This block ties a cross beam, a frame rail and an arm hinge together at one corner of a spraying drone.

Datum: the beam's centre, x across, y toward the aircraft's middle, z up. The same block also serves at the rear, turned over, with z down.
- The beam ends at x = 148.5.
- The rail's end face lies at y = 17. It is 32 wide and 66 high, centred on x = 165, z = -20, with M8 threads at z = 4 and -44. Cables enter it through a 19 mm bush at z = -13.
- Two hinge cheeks lie 31 mm above and below the datum, square to the arm's pivot, whose top leans 7.5 degrees toward -y. Each has 8 mm dowels at (194, 4), (194, -21) and (158, -21), and M6 screws at (194, -8.5), (176, -21) and (166, -8.5), with y measured in the cheek's own plane, from a line through the datum parallel to the pivot. Both cheeks run on over the beam, and are pinned and screwed to it too.
- Beyond x = 182 the lower cheek needs all the space under its plane.
- The cheeks carry 6.7 kN each, in opposite directions, 37 degrees from x.
- Outdoors, with spray chemicals; 6,000 a year.

The cheeks bring in a couple of 6.7 kN × 67 mm = 450 N m. The part across, 450 × cos 37° = 360 N m, goes on through the cheeks into the beam. The part along the rail, 450 × sin 37° = 270 N m, pries the joint open from below. The lower M8 screw, 57 mm from the rail's top edge, then takes 4.7 kN. At the rear, where the block is turned over, the other M8 screw is as far from the opposite edge and takes the same.

The screw at z = -44 lies about 14 mm below the lower cheek's plane, so a lug 9.5 mm thick reaches down to it. The web against the rail's end is 16.5 mm thick and the flanges are 8 mm, which gives the dowels their full grip.

The section is constant apart from one notch, so I saw 54 mm lengths from an extruded 6061-T6 profile that already has the 7.5 degree lean. The notch clears the lower cheek beyond x = 182. Dowel holes are reamed 0.03 mm under size for a press fit; the M8 holes are 8.5 mm. Anodising protects it from the spray.

The model, in OpenSCAD:

```openscad
// Corner block B.

$fn = 96;
eps = 0.001;

RAIL_X = 165;
RAIL_W = 32;
RAIL_H = 66;
RAIL_L = 475;
RAIL_PORT = 24;
BEAM_H = 62;
BEAM_REACH = 30;
WEB_FACE = 0.5;
// a heavy block at each corner leads the arm's bending from the cheeks into the rail
BLOCK_X = [149, 203];
BLOCK_FLANGE = 8;
BLOCK_LUG = 9.5;
TRUNK_HOLE = [19, -13];  // size and height of the cable way into each rail
PIVOT_Y = 254.5;
PIVOT_RISE = 20;
PIVOT_LEAN = 7.5;
CHEEK_SCREW = 6;
CHEEK_SCREWS = [[-194, -8.5], [-176, -21], [-166, -8.5]];
CHEEK_DOWEL = 8;
CHEEK_DOWELS = [[-194, 4], [-194, -21], [-158, -21]];
PIN_PRESS = 0.03;  // holes for pressed pins are reamed so much under size
PITCH = 1;  // of the cheek screws' thread

BLOCK_BACK = PIVOT_Y - RAIL_L / 2;
LUG_FACE = BLOCK_BACK - BLOCK_LUG;
LUG_END = -PIVOT_RISE - RAIL_H / 2;
LUG_SIDE = RAIL_X + RAIL_W / 2 + 1;

function unit(v) = v / norm(v);

// The points of one corner p = [x, y, radius] between its neighbours a and b.
function corner(a, p, b) =
    let (q = [p[0], p[1]], r = p[2])
    r == 0 ? [q] :
    let (
        u = unit([a[0], a[1]] - q),
        v = unit([b[0], b[1]] - q),
        half = acos(u * v) / 2,
        c = q + unit(u + v) * r / sin(half),
        from = q + u * r / tan(half) - c,
        to = q + v * r / tan(half) - c,
        start = atan2(from[1], from[0]),
        sweep = atan2(from[0] * to[1] - from[1] * to[0], from * to),
        n = ceil($fn * abs(sweep) / 360)
    )
    [for (i = [0:n]) c + r * [cos(start + sweep * i / n), sin(start + sweep * i / n)]];

// A face through corners [x, y, radius].
module outline(corners) {
    n = len(corners);
    polygon([for (k = [0:n - 1])
        each corner(corners[(k + n - 1) % n], corners[k], corners[(k + 1) % n])]);
}

// A drilled hole up along z with a pointed end, opened to bore over its depth.
module drill(d, depth, bore) {
    rotate_extrude()
        polygon([
            [0, -eps], [bore / 2, -eps], [bore / 2, depth],
            [d / 2, depth], [0, depth + d / 2 / tan(59)]
        ]);
}

function tip(z) = [
    -BEAM_REACH * cos(PIVOT_LEAN) - z * sin(PIVOT_LEAN),
    -BEAM_REACH * sin(PIVOT_LEAN) + z * cos(PIVOT_LEAN),
    0.8
];

function on_flange(z, y, r) = [y, z / cos(PIVOT_LEAN) + y * tan(PIVOT_LEAN), r];

// Open toward the nose or tail: its flanges lean with the pivots, its web stands square to the rails.
// The corners run from the top of its back to the foot of its lower flange.
function channel(flange, back, root_r) =
    let (outer = BEAM_H / 2, inner = BEAM_H / 2 - flange)
    [
        on_flange(outer, back, 0.8), tip(outer), tip(inner),
        on_flange(inner, WEB_FACE, root_r), on_flange(-inner, WEB_FACE, root_r),
        tip(-inner), tip(-outer)
    ];

// The beam's channel with heavy walls, and a lug that reaches to the rail's far screw.
module block_section() {
    outline(concat(channel(BLOCK_FLANGE, BLOCK_BACK, 2), [
        on_flange(-BEAM_H / 2, LUG_FACE, 1.5),
        [LUG_FACE, LUG_END, 0.8],
        [BLOCK_BACK, LUG_END, 0.8]
    ]));
}

// The holes in both flanges of the block.
module cheek_seats() {
    depth = BLOCK_FLANGE + 3;
    rotate([PIVOT_LEAN, 0, 0])
        for (s = [-1, 1]) {
            for (p = CHEEK_SCREWS)
                translate([-p[0], p[1], s * BEAM_H / 2])
                    rotate([s > 0 ? 180 : 0, 0, 0])
                        drill(CHEEK_SCREW - PITCH, depth, CHEEK_SCREW);
            for (p = CHEEK_DOWELS)
                translate([-p[0], p[1], s * BEAM_H / 2])
                    rotate([s > 0 ? 180 : 0, 0, 0])
                        drill(CHEEK_DOWEL - 0.2, depth, CHEEK_DOWEL - PIN_PRESS);
        }
}

module back_hole(z, d) {
    translate([RAIL_X, BLOCK_BACK, z])
        rotate([90, 0, 0])
            drill(d, BLOCK_BACK - WEB_FACE + 0.5, d);
}

module block_holes() {
    cheek_seats();
    for (z = [-RAIL_PORT, RAIL_PORT])
        back_hole(z - PIVOT_RISE, 8.5);
    back_hole(TRUNK_HOLE[1], TRUNK_HOLE[0]);
}

difference() {
    translate([BLOCK_X[0], 0, 0])
        rotate([90, 0, 90])
            linear_extrude(BLOCK_X[1] - BLOCK_X[0])
                block_section();

    // beside the rail the lug makes way for the cheek
    rotate([PIVOT_LEAN, 0, 0])
        translate([LUG_SIDE, -40, -BEAM_H])
            cube([BLOCK_X[1], 80, BEAM_H / 2 + eps]);

    block_holes();
}
```
